At the outlet of a vane pump, a non-return valve must open for each charge of gas and shut before the next. This is its moving part.

- Datum: the midpoint between two M4 threads in a flat iron seat, 11 mm apart across the part.
- Two outlets, 9 mm across, lie 23 mm along from the datum and 5.5 mm to either side.
- The seat is the floor of a pocket that runs from -5.5 to 30.5 mm along and 13 mm to either side, with 6.5 mm corners.
- A rigid stop clamps the part up to 4.5 mm along. From there it slopes away and allows 2.2 mm of lift at the tip.
- 142 pulses a second, all day.
- When shut, up to 1.5 bar presses it onto the outlets.
- Hot oil at about 85 °C, with water vapour.
- 1,500 a year.

A leaf that bends needs no hinge and no separate spring. Its speed sets its thickness. With 25 mm free and 0.3 mm of steel it rings at 0.56 x 0.0003 / 0.025² x 1,430 = 380 Hz, well above the 142 pulses. At half the thickness it would ring at 190 Hz, too near the pulses.

Lifted 2.2 mm at the tip by gas at the outlets, its root sees 3 x 193,000 x 0.3 x 2.2 / (18.5 x 56.5) = 370 MPa. Hard-rolled 301 yields at around 1,000 MPa and withstands the moist gas. But at 12 million bends a day fatigue sets the limit. This steel breaks at about 1,300 MPa and endures swings of some 0.4 of that, ±500 MPa. The leaf swings by 185 MPa about a mean of 185, which uses 185 / 500 + 185 / 1,300 = 0.51 of what it bears. When shut, the steel over each outlet carries only 1.24 x 0.15 x 4.5² / 0.3² = 42 MPa.

The leaf is 34 x 25 mm and overlaps the outlets by at least 2 mm. Its 6 mm corners follow the pocket. The 4.5 mm screw holes let it shift by 0.25 mm, less than the 0.5 mm free at each side. But they also let it turn: near the tip its sides can swing 23.5 x 2 x 0.25 / 11 = 1.1 mm, so they would rub on the pocket's wall and the leaf could stick open. A 0.4 mm feeler strip must therefore stand along each side while the screws are tightened.

It is laser cut from strip, then tumbled, since a burr could start a fatigue crack.

The part in CadQuery (millimetres):

```python
"""Reed."""

import cadquery as cq

PORT_PITCH = 11
REED_T, REED_W, REED_R, REED_FROM, REED_TO = 0.3, 25, 6, -4.5, 29.5
REED_HOLES, REED_HOLE_D = [(0, s * PORT_PITCH / 2) for s in (-1, 1)], 4.5

result = (
    cq.Workplane("XY")
    .center((REED_FROM + REED_TO) / 2, 0)
    .rect(REED_TO - REED_FROM, REED_W)
    .extrude(REED_T)
    .edges("|Z")
    .fillet(REED_R)
    .cut(cq.Workplane("XY").pushPoints(REED_HOLES).circle(REED_HOLE_D / 2).extrude(REED_T))
)
```
